Each of 3,000 electric guitars a year needs a neck that fits the hand and carries 380 N of string pull, up to 12 mm above the body's face. In millimetres, with x from the saddle end of the 648 scale, y to bass and z from the body's face, its heel fills a pocket 16 deep from x184, screwed from behind at x194 and x234, y±15.5, and a fretboard, 42 wide at x648 and 51 at x324, is glued on at z3 over pins at (594, 11) and (265, −11). Inside lies a 5 rod pulling 1,000 N in a 6 sleeve, from a 10 × 16 upright barrel at x214 to a 12-wide washer at x622 and a hex-key nut; on the head stand six tuners with 8.8 bushings, 23.8 apart from (684, 20.5) on a line falling 16.2° to treble, and a string retainer at (705, −13).

Maple is stiff along the grain and holds screws well. The neck is routed from a flat blank: the glue face, channel and outline first, then the carved back. The blank is only 19 mm thick, because the head isn't tilted. Its face steps down 5 mm through a 25 mm radius, which leaves the head 14 mm thick.

The back is a half oval, 16 mm deep near the nut and 17.5 mm at x = 324, flaring into heel and head so that no corner concentrates the bending.

The rod's channel slopes 0.7° deeper toward the heel, where it has more lever against the strings. The washer's seat has a flat floor, which leaves about 3.5 mm of maple behind it. Outside the channel the washer bears on some 69 mm² of end grain: 14 MPa at 1,000 N. The open slot in front of the seat lets the key reach the nut.

Varnish covers the shaft and head; the glue face stays bare.

The model, in CadQuery:

```python
"""Neck."""

import math

import cadquery as cq

SCALE = 648
BODY_T = 44
POCKET_DEPTH = 16
HEEL_X = 184
HEEL_R = 6
NECK_SCREWS = [(x, y) for x in (194, 234) for y in (-15.5, 15.5)]
NECK_PLATE_T = 3
GLUE_Z, CROWN_Z, HEAD_Z = 3, 8, -2
NUT_W = 42
OCTAVE_W = 51
BOARD_X1 = 655
DEPTH_1, DEPTH_12 = 21, 22.5  # at frets 1 and 12
HEEL_FLARE, HEAD_FLARE, FLARE_W, FLARE_DEPTH = (305, 262), (640, 672), 56, 22.5
HEAD_BASS = [(652, 21), (657, 23), (660, 27.5), (662.5, 33), (666, 35.5), (672, 35.5)]
HEAD_TREBLE = [(817, -7), (825, -12.5), (829.5, -23), (829.5, -33), (826, -39.5), (816, -41.5), (800, -38.5), (768, -34.5), (742, -37),
               (722, -41.5), (704, -46.5), (692, -47), (684.5, -43.5), (674.5, -33), (664.5, -25), (652, -21)]
RAMP_R = 25
BOARD_PINS = [(594, 11), (265, -11)]
PIN_L = 6
PIN_HOLE = 3.05
PIN_SEAT = 2
GLUE_PLAY = 0.1
ROD_Z = -4
ROD_X0 = 210
ROD_SLEEVE_D = 6
ROD_SLOPE = 0.7  # degrees: it lies deeper toward the heel, where it has more lever
ANCHOR_D = 10
ANCHOR_H = 16
WASHER_X = 622
WASHER_W = 12
ACCESS_X, ACCESS_W = 676, 8.4  # ends 32.5 from the nut: the short arm of an ISO 2936 4 mm key, 29 long, goes in straight
ROD_CHANNEL, ACCESS_Z = ROD_SLEEVE_D + GLUE_PLAY, ROD_Z - ACCESS_W / 2
RETAINER_AT = (705, -13)
RETAINER_T = 0.8
SPACER_L = 6
POST_1, TUNER_PITCH, TUNER_ANGLE = (684, 20.5), 23.8, -16.2
BUSH_D = 8.8
BASE_T = 1.5
CASE_X = 3
NECK_SCREW = (4, 45)
RETAINER_SCREW = (2.2, 16)
TUNER_SCREW = (2.2, 9.5)


def half_width(x):
    return NUT_W / 2 + (OCTAVE_W - NUT_W) * (SCALE - x) / SCALE


def fret_x(n):
    return SCALE / 2 ** (n / 12)


def pilot(screw, through):
    """Radius and depth of the pilot hole for a wood screw that first passes through so much."""
    return round(7 * screw[0]) / 20, screw[1] - through + 1


def on_tuner_row(distance):
    """The point so far from the first post along the row of tuners."""
    angle = math.radians(TUNER_ANGLE)
    return POST_1[0] + distance * math.cos(angle), POST_1[1] + distance * math.sin(angle)


TUNERS = [on_tuner_row(i * TUNER_PITCH) for i in range(6)]
TUNER_SCREWS = [on_tuner_row(CASE_X + (i - 0.5) * TUNER_PITCH) for i in range(7)]  # neighbours share one
ANCHOR_X = ROD_X0 + 4
PIN_DEPTH = PIN_L - PIN_SEAT + 0.5


def neck_blank():
    """The neck's outline, from the back of the heel up to the glue face."""
    heel, top, tip = (HEEL_X, half_width(HEEL_X)), HEAD_BASS[-1], HEAD_TREBLE[0]
    row = (cq.Vector(*tip) - cq.Vector(*top)).normalized()
    return (
        cq.Workplane("XY", origin=(0, 0, -POCKET_DEPTH))
        .moveTo(*HEAD_BASS[0])
        .spline(HEAD_BASS[1:], tangents=[(1, 0), row], scale=False, includeCurrent=True)
        .lineTo(*tip)
        .spline(HEAD_TREBLE[1:], tangents=[row, (-1, 0)], scale=False, includeCurrent=True)
        .lineTo(heel[0], -heel[1])
        .lineTo(*heel)
        .close()
        .extrude(GLUE_Z + POCKET_DEPTH)
        .edges("|Z and <X")
        .fillet(HEEL_R)
    )


def neck_back():
    """The carved back: an oval shaft, and a flare into the heel and into the head."""
    def section(x, flare):
        depth = DEPTH_1 + (DEPTH_12 - DEPTH_1) * (fret_x(1) - x) / (fret_x(1) - fret_x(12)) - (CROWN_Z - GLUE_Z - 1)
        return (
            cq.Workplane("YZ", origin=(x, 0, GLUE_Z + 1))
            .ellipse(half_width(x) + 0.3 + FLARE_W * flare, depth + (FLARE_DEPTH - depth) * flare)
            .val()
        )

    flares = [[section(x0 + (x1 - x0) * k / 8, (k / 8) ** 2) for k in range(9)] for x0, x1 in (HEEL_FLARE, HEAD_FLARE)]
    return [cq.Solid.makeLoft(sections) for sections in ([flares[0][0], flares[1][0]], *flares)]


def pocket(x0, x1, w, r, floor, height):
    return (
        cq.Workplane("XY", origin=((x0 + x1) / 2, 0, floor))
        .box(x1 - x0, w, height, centered=(True, True, False))
        .edges("|Z")
        .fillet(r)
    )


def holes(points, z, radius, depth):
    """Round tools from height z: upward, or downward if the depth is negative."""
    return cq.Workplane("XY", origin=(0, 0, z)).pushPoints(points).circle(radius).extrude(depth)


RAMP_X = BOARD_X1 + math.sqrt(RAMP_R ** 2 - (RAMP_R - GLUE_Z + HEAD_Z) ** 2)

waste = cq.Workplane("XY", origin=((HEEL_FLARE[1] + HEAD_FLARE[1]) / 2, 0, GLUE_Z - 30)).box(
    HEAD_FLARE[1] - HEEL_FLARE[1], 100, 30, centered=(True, True, False)
)
for part in neck_back():
    waste = waste.cut(cq.Workplane(obj=part))

ramp = (
    cq.Workplane("XZ")
    .center(RAMP_X + 100, HEAD_Z + RAMP_R)
    .slot2D(200 + 2 * RAMP_R, 2 * RAMP_R)
    .extrude(60, both=True)
)
neck = neck_blank().cut(waste).cut(ramp)

# rod channel, key slot, washer seat
rod_floor = ROD_Z - ROD_SLEEVE_D / 2
neck = (
    neck
    .cut(pocket(ANCHOR_X - 3, WASHER_X + 4, ROD_CHANNEL, 2.5, rod_floor, GLUE_Z - rod_floor))
    .cut(pocket(WASHER_X, ACCESS_X, ACCESS_W, 2, ACCESS_Z, GLUE_Z - ACCESS_Z))
    .cut(pocket(WASHER_X, WASHER_X + 3.2, WASHER_W + 2.8, 1.3, ACCESS_Z, GLUE_Z - ACCESS_Z))
)

# the sloping bed of the rod
rod_bed = (
    pocket(ANCHOR_X - 3, WASHER_X + 4, ROD_CHANNEL, 2.5, -ROD_SLEEVE_D / 2, ROD_SLEEVE_D + 2)
    .rotate((WASHER_X, 0, 0), (WASHER_X, 1, 0), -ROD_SLOPE)
    .translate((0, 0, ROD_Z))
)
neck = neck.cut(rod_bed)

# holes from the front
retainer_r, retainer_depth = pilot(RETAINER_SCREW, SPACER_L + RETAINER_T)
neck = (
    neck
    .cut(holes([(ANCHOR_X, 0)], GLUE_Z, (ANCHOR_D + GLUE_PLAY) / 2, -ANCHOR_H))
    .cut(holes(BOARD_PINS, GLUE_Z, PIN_HOLE / 2, -PIN_DEPTH))
    .cut(holes([RETAINER_AT], HEAD_Z, retainer_r, -retainer_depth))
)

# holes from the back
neck = (
    neck
    .cut(holes(TUNERS, -POCKET_DEPTH, BUSH_D / 2, POCKET_DEPTH))
    .cut(holes(TUNER_SCREWS, -POCKET_DEPTH, *pilot(TUNER_SCREW, BASE_T)))
    .cut(holes(NECK_SCREWS, -POCKET_DEPTH, *pilot(NECK_SCREW, NECK_PLATE_T + BODY_T - POCKET_DEPTH)))
)

result = neck
```
